On a felling head, each pair of grab arms turns on a 35 mm upright pin. The pin's lower end passes through a 10 mm steel plate, which is too thin to carry it alone, and this part lengthens that seat from below. It sits against the plate's underside, on the pin's axis, and is bored in line with the plate once both are joined. The pin drops in from above and must find its way in by itself. Its lower end can press sideways with up to 30 kN. A saw chain runs 98 mm below the plate, and the nearest wall is 66 mm from the axis. Mud and chips fly about underneath. We need 120 a year.

In the plate alone, 30 kN on about 9 mm of bore would press with 95 MPa. A boss 30 mm high brings the guided length, less the chamfers, to about 37 mm and the pressure to 30,000 / (35 x 37) = 23 MPa. It still leaves 68 mm of air above the chain.

It is S355, sawn from thick tube, because it is welded to a structural plate and needs no shape beyond a ring. The outside is 70 mm, so 17.5 mm of wall stands round the pin and the weld lies well away from the bore.

The 35 mm hole is finished after welding, which would otherwise pull it out of line. Both ends have a 1 mm chamfer to lead the pin in.

The part in build123d (millimetres):

```python
"""Post boss. z = 0 is its lower end; the plate's underside lies at z = 30."""

from build123d import *

LEAD_IN = 0.5  # half the chamfer at each end of the hole
POST_PIN, POST_BOSS_D, POST_BOSS_H = 35, 70, 30


def turned(*outline, mode=Mode.ADD):
    """A body of revolution about z from its outline: (diameter, z)."""
    with BuildSketch(Plane.XZ) as section:
        Polygon(*[(d / 2, z) for d, z in outline], align=None)
    revolve(section.sketch.faces(), Axis.Z, mode=mode)


d = POST_BOSS_D
hole = POST_PIN
length = POST_BOSS_H

with BuildPart() as part:
    turned((hole + 4 * LEAD_IN, 0), (d, 0), (d, length), (hole + 4 * LEAD_IN, length), (hole, length - 2 * LEAD_IN), (hole, 2 * LEAD_IN))

result = part.part
```
